Load-bearing floor of a robot's upper arm. Datum: shoulder axis, x to the elbow at 166.

- Shoulder: drops over a 95.1 pulley. On top, a yoke: six M4 screws on a 109 circle at 14, 100, 155, 205, 260, 346°. Below, a ring: four M3 threads on 122, from 45°.
- Shell on top: M3 screws from above at radius 63.8 (90, 180, 270°) and (74, ±48.1); from below at (148, ±30.7).
- Elbow: a hollow post, foot 23.46, M3 threads on a 10 square. Vacuum, -80 kPa, passes from its centre under a pulley to a block's port at x = 133.5; the block's M3 screws are at (134.5, ±12) and (122.5, ±10).
- Two belt tensioners, 28 wide, 3 thick, slide in y at x = 96, out to y = ±39; M4 screws at (88 and 104, ±11).

Load: 35 N at x = 357. Clean room; 200 yearly.

One plate carries everything, so I mill it from 6061, with shoulder, post seat and vacuum channel in one set-up to keep the pivots true.

The outline tapers from a 68 mm radius at the shoulder to 30 mm at the elbow, which leaves 4.2 mm outside the axes of the shell's screws. A 97 mm opening clears the pulley.

The plate is 7 mm thick, enough for M4 threads and for sunk M3 heads. A bed 28.6 mm wide and 1.5 mm deep guides both tensioners. Across it, the 35 N load gives about 9.1 N m and under 25 MPa, even without the shell.

The post stands in a seat 23.5 mm across and 0.6 mm deep. From its centre a channel, 2 mm wide and 1.7 mm deep, runs to the block's port. A recess above takes a thin bonded strip as its roof, so the vacuum passes under the pulley without a tube. Finish: anodised.

The model, in CadQuery:

```python
"""Upper arm floor."""

import math
import cadquery as cq

CLEAR = {2.5: 2.9, 3: 3.4, 4: 4.5, 5: 5.5, 6: 6.6, 8: 9}
SINK = 2.24  # head of ISO 10642, in diameters
LINK = 166
SKIRT_CIRCLE = 122
SHOULDER_OPENING = 97
SHOULDER_R, TIP_R = 68, 30
ARM_FLOOR_T = 7
SCREW_INSET, POST_SQUARE = 4.2, 10
TAPER = math.asin((SHOULDER_R - TIP_R) / LINK)
ARM_SCREWS, ARM_MID_SCREWS = ([(x, s * ((SHOULDER_R - SCREW_INSET) / math.cos(TAPER) - x * math.tan(TAPER))) for s in (-1, 1)] for x in (148, 74))
ARM_TOP_ANGLES = (90, 180, 270)
ARM_BLOCK_HOLES = ((-31.5, -12), (-31.5, 12), (-43.5, -10), (-43.5, 10))  # from the post
ARM_IDLER_AT, ARM_SLIDE_Y, ARM_SLIDE_PITCH, ARM_SLIDE_TRAVEL = (96, 29), 11, 16, 5  # the idler at mid travel, and its two screws
ARM_SLIDE_W = 28
ARM_SLIDE_NOSE = 7.5
SLIDE_PLAY = 0.3
SLIDE_BED = 1.5
YOKE_CIRCLE = 109
YOKE_ANGLES = (14, 100, 155, 205, 260, 346)
POST_FOOT_D = 23.5
POST_SINK = 0.6
PORT_X = -32.5
CHANNEL_W = 2
CHANNEL_H = 1.7
INLAY_BED = 0.6
INLAY_W = 4.8
INLAY_END_D = 8
INLAY_PLAY = 0.1


def polar(r, angle):
    return r * math.cos(math.radians(angle)), r * math.sin(math.radians(angle))


def ring(circle, count, start=0.0):
    return [polar(circle / 2, start + 360 * k / count) for k in range(count)]


def spread(circle, angles):
    return [polar(circle / 2, a) for a in angles]


def corners(w, h, at=(0, 0)):
    return [(at[0] + u * w / 2, at[1] + v * h / 2) for u in (-1, 1) for v in (-1, 1)]


def countersink(floor, side, points, m):
    """For ISO 10642 heads."""
    return (
        floor.faces(side)
        .workplane(origin=(0, 0, 0))
        .pushPoints(points)
        .cskHole(CLEAR[m], SINK * m, 90)
    )


def link_outline(root_r):
    lean = math.degrees(math.acos((root_r - TIP_R) / LINK))
    (x0, y0), (x1, y1) = polar(root_r, lean), polar(TIP_R, lean)
    return (
        cq.Workplane("XY")
        .moveTo(x0, y0)
        .threePointArc((-root_r, 0), (x0, -y0))
        .lineTo(LINK + x1, -y1)
        .threePointArc((LINK + TIP_R, 0), (LINK + x1, y1))
        .close()
    )


SKIRT_HOLES = ring(SKIRT_CIRCLE, 4, 45)
ARM_TOP_SCREWS = spread(2 * (SHOULDER_R - SCREW_INSET), ARM_TOP_ANGLES) + ARM_MID_SCREWS
ARM_SLIDE_HOLES = corners(ARM_SLIDE_PITCH, 2 * ARM_SLIDE_Y, (ARM_IDLER_AT[0], 0))


def link_floor(root_r, thickness, shell_screws, block_holes):
    floor = link_outline(root_r).extrude(thickness)
    floor = countersink(floor, "<Z", shell_screws + corners(POST_SQUARE, POST_SQUARE, (LINK, 0)), 3)
    inlay_depth = POST_SINK + INLAY_BED
    return (
        floor.faces(">Z")
        .workplane(origin=(0, 0, 0))
        .pushPoints([(LINK + x, y) for x, y in block_holes])
        .hole(3)
        # The post's seat, and the vacuum channel under the pulley with the bed of its inlay
        .pushPoints([(LINK, 0)])
        .circle(POST_FOOT_D / 2)
        .cutBlind(-POST_SINK)
        # A strip from the post to the vacuum block, with a round end under each O-ring
        .pushPoints([(LINK + PORT_X / 2, 0)])
        .rect(-PORT_X, INLAY_W + 2 * INLAY_PLAY)
        .cutBlind(-inlay_depth)
        .pushPoints([(LINK, 0), (LINK + PORT_X, 0)])
        .circle(INLAY_END_D / 2 + INLAY_PLAY)
        .cutBlind(-inlay_depth)
        .pushPoints([(LINK + PORT_X / 2, 0)])
        .slot2D(-PORT_X + CHANNEL_W, CHANNEL_W)
        .cutBlind(-inlay_depth - CHANNEL_H)
    )


def make_upper_arm_floor():
    floor = link_floor(SHOULDER_R, ARM_FLOOR_T, ARM_SCREWS, ARM_BLOCK_HOLES)
    # bed that guides both idler slides under the belt
    bed = (
        cq.Workplane("XY", origin=(ARM_IDLER_AT[0], 0, ARM_FLOOR_T - SLIDE_BED))
        .rect(ARM_SLIDE_W + 2 * SLIDE_PLAY, 2 * (ARM_IDLER_AT[1] + ARM_SLIDE_NOSE + SLIDE_PLAY) + ARM_SLIDE_TRAVEL)
        .extrude(SLIDE_BED)
        .edges("|Z")
        .fillet(3.2)
    )
    floor = (
        floor.cut(bed)
        .faces(">Z")
        .workplane(origin=(0, 0, 0))
        .pushPoints(ARM_SLIDE_HOLES)
        .hole(4)
        # Shoulder
        .pushPoints([(0, 0)])
        .hole(SHOULDER_OPENING)
        .pushPoints(spread(YOKE_CIRCLE, YOKE_ANGLES))
        .hole(4)
        .pushPoints(ARM_TOP_SCREWS)
        .hole(3)
    )
    return countersink(floor, ">Z", SKIRT_HOLES, 3)


result = make_upper_arm_floor()
```
